Output spindle of a hand-held screwdriver: 1.3 N m peak, 1,100 rpm both ways, 100 N push from the bit. 400 yearly. Heights run from the upper bearing's top face.

- Bearings 8 x 16 x 5 at -5 to 0 and -29 to -24. The lower takes the push on its inner ring, through a 1.5 mm spacer and an 8 mm DIN 471 circlip beneath. The upper sits tight on the spindle.
- Three planets start at +4.1, on 3 mm m6 pins at radius 7.2, inside a ring gear of 20.9 mm bore. A sun gear's 2.96 mm pilot comes down to +1.6 and needs a bearing.
- Bit: 4 mm shank ending at -44; its top 6 mm have a flat 0.5 mm from the axis; a groove, 3 mm in diameter, at -58.5. Three 2 mm balls lock it, under a sleeve of 7 mm bore resting on a 0.8 mm wire ring at -60.9.

The planets' carrier and the spindle turn together, so I make them one piece: a 20 mm flange, 3 mm thick, on an 8 mm shaft. That saves a joint that would have to carry the full torque. It is turned from 42CrMo4 bar, with ground bearing seats.

The upper seat is 8.008 mm, tight; below it the shaft is 7.992 mm, so the lower bearing slides on, and the nose under the sleeve is 6.96 mm. A 10 mm shoulder touches only the upper bearing's inner ring. The circlip groove is 7.6 mm.

The 4 mm bit bore is 20 mm deep with a flat end, which takes the push. A 2 mm cross pin lies against the bit's flat, 0.03 mm clear, and drives it. Its hole is off the axis, so it starts on a 4 mm spot face. There the shaft is a tube of 8 by 4 mm: 1,300 N mm / 94 mm³ = 14 MPa before the cross hole, which leaves plenty for it. The ball holes stop just short of full breakthrough, and their lips keep the balls in when the bit is out.

CAD program (CadQuery, mm):

```python
"""Spindle. z runs up from the bit's tip, so the upper bearing's top face, the brief's datum, lies at z = 160 (WEB_Z1)."""

import math
import cadquery as cq

WEB_Z0 = 131
WEB_Z1 = 160
BEARING_BORE = 8
BEARING_W = 5
BEARING_FIT = 0.008
SPACER_D, SPACER_L, CIRCLIP_GROOVE, CIRCLIP_W, CIRCLIP_T = 10, 1.5, 7.6, 0.9, 0.8  # DIN 471, 8
MODULE = 0.4
SUN_TEETH = 18
PLANET_TEETH = 18
PLANET_R = MODULE * (SUN_TEETH + PLANET_TEETH) / 2
PLANET_ANGLES = (0, 120, 240)
PLANET_PIN = 3
CARRIER_D = 20
CARRIER_T = 3
FLANGE_TOP = WEB_Z1 + 1 + CARRIER_T  # the spindle's flange is the second carrier
SUN_PILOT = 3
SUN_PILOT_L = 2.5
SPINDLE_Z0, SPINDLE_NOSE, SPINDLE_STEP = 96, 7, 112
BIT_D = 4
BIT_L = 116
BIT_FLAT = 0.5
CHUCK_BALL_SEAT = 1.55  # the drill's point leaves two lips, which keep a ball in when the bit is out
CHUCK_BALL, CHUCK_BALL_Z, DRIVE_PIN, DRIVE_PIN_Z = 2, 101.5, 2, 113.5
SPOT_FACE_D, SPOT_FACE_X = 4, 2.8  # the drive pin's hole lies off the axis, and starts on this flat
SLEEVE_STEP = 99.5
SNAP_WIRE = 0.8
RUN = 0.04
PIN_PRESS, LEAD_IN = 0.015, 0.3  # under an m6 dowel; the chamfer at the mouth of a reamed hole
UP = (0, 0, 1)
DOWN = (0, 0, -1)
LEFT = (-1, 0, 0)


def polar(r, degrees):
    return r * math.cos(math.radians(degrees)), r * math.sin(math.radians(degrees))


def turned(profile):
    """Revolves a closed profile of (radius, z)."""
    return cq.Workplane("XZ").polyline(profile).close().revolve(360, (0, 0, 0), (0, 1, 0))


def bore(profile, at, along):
    """A hole's turned shape, from its mouth at a point and along a direction."""
    return turned(profile).val().moved(cq.Location(cq.Plane(origin=at, normal=along)))


def reamed(d, depth):
    """The profile of a reamed hole, with a chamfer at its mouth."""
    return [(0, 0), (d / 2 + LEAD_IN, 0), (d / 2, LEAD_IN), (d / 2, depth)]


CIRCLIP_Z, SNAP_Z = WEB_Z0 - SPACER_L - CIRCLIP_T, SLEEVE_STEP - SNAP_WIRE / 2
SPINDLE_ROUNDS = [(BEARING_BORE - BEARING_FIT, SPINDLE_STEP, WEB_Z1 - BEARING_W), (BEARING_BORE + BEARING_FIT, WEB_Z1 - BEARING_W, WEB_Z1)]  # g5, and m5 under the upper bearing
SPINDLE = [
    (0, SPINDLE_Z0),
    (SPINDLE_NOSE / 2 - 0.4, SPINDLE_Z0),
    ((SPINDLE_NOSE - RUN) / 2, SPINDLE_Z0 + 0.4),
    ((SPINDLE_NOSE - RUN) / 2, SPINDLE_STEP),
    *[(d / 2, z) for d, *ends in SPINDLE_ROUNDS for z in ends],
    (SPACER_D / 2, WEB_Z1),
    (SPACER_D / 2, FLANGE_TOP - CARRIER_T),
    (CARRIER_D / 2, FLANGE_TOP - CARRIER_T),
    (CARRIER_D / 2, FLANGE_TOP - 0.3),
    (CARRIER_D / 2 - 0.3, FLANGE_TOP),
    (0, FLANGE_TOP),
]
SPINDLE_GROOVES = [(CIRCLIP_GROOVE, CIRCLIP_Z + CIRCLIP_T - CIRCLIP_W, CIRCLIP_W), (SPINDLE_NOSE - SNAP_WIRE, SNAP_Z - 0.5, 1)]  # diameter, z, width
DRIVE_PIN_Y = BIT_FLAT + DRIVE_PIN / 2 + 0.03

spindle = turned(SPINDLE)
for d, z, w in SPINDLE_GROOVES:
    spindle = spindle.cut(cq.Workplane("XY", origin=(0, 0, z)).circle(5).circle(d / 2).extrude(w))

# the bit's seat, flat at its end
seat_l = BIT_L - SPINDLE_Z0
spindle = spindle.cut(bore([*reamed(BIT_D, seat_l), (0, seat_l)], (0, 0, SPINDLE_Z0), UP))

# the sun's pilot, drilled 1 past the reamer
pilot_l, core = SUN_PILOT_L + 0.5, (SUN_PILOT - 0.2) / 2
pilot = [*reamed(SUN_PILOT, pilot_l), (core, pilot_l), (core, pilot_l + 1), (0, pilot_l + 1 + core * 0.6)]
spindle = spindle.cut(bore(pilot, (0, 0, FLANGE_TOP), DOWN))

# planet pins, and the chuck's balls, whose holes end in the drill's point
pin_hole = [*reamed(PLANET_PIN - PIN_PRESS, CARRIER_T), (0, CARRIER_T)]
ball_r = (CHUCK_BALL + 0.1) / 2
ball_hole = [(0, 0), (ball_r, 0), (ball_r, CHUCK_BALL_SEAT), (0, CHUCK_BALL_SEAT + ball_r * 0.6)]
for a in PLANET_ANGLES:
    spindle = spindle.cut(bore(pin_hole, (*polar(PLANET_R, a), FLANGE_TOP), DOWN))
    spindle = spindle.cut(bore(ball_hole, (*polar(SPINDLE_NOSE / 2, a), CHUCK_BALL_Z), (*polar(-1, a), 0)))

# the drive pin's hole and its spot face
drive_l = SPOT_FACE_X + BEARING_BORE / 2
drive_hole = [*reamed(DRIVE_PIN - PIN_PRESS, drive_l), (0, drive_l)]
spindle = spindle.cut(bore(drive_hole, (SPOT_FACE_X, DRIVE_PIN_Y, DRIVE_PIN_Z), LEFT))
spot_face = (
    cq.Workplane("YZ", origin=(SPOT_FACE_X, DRIVE_PIN_Y, DRIVE_PIN_Z))
    .circle(SPOT_FACE_D / 2)
    .extrude(BEARING_BORE / 2 - SPOT_FACE_X)
)
spindle = spindle.cut(spot_face)

result = spindle
```
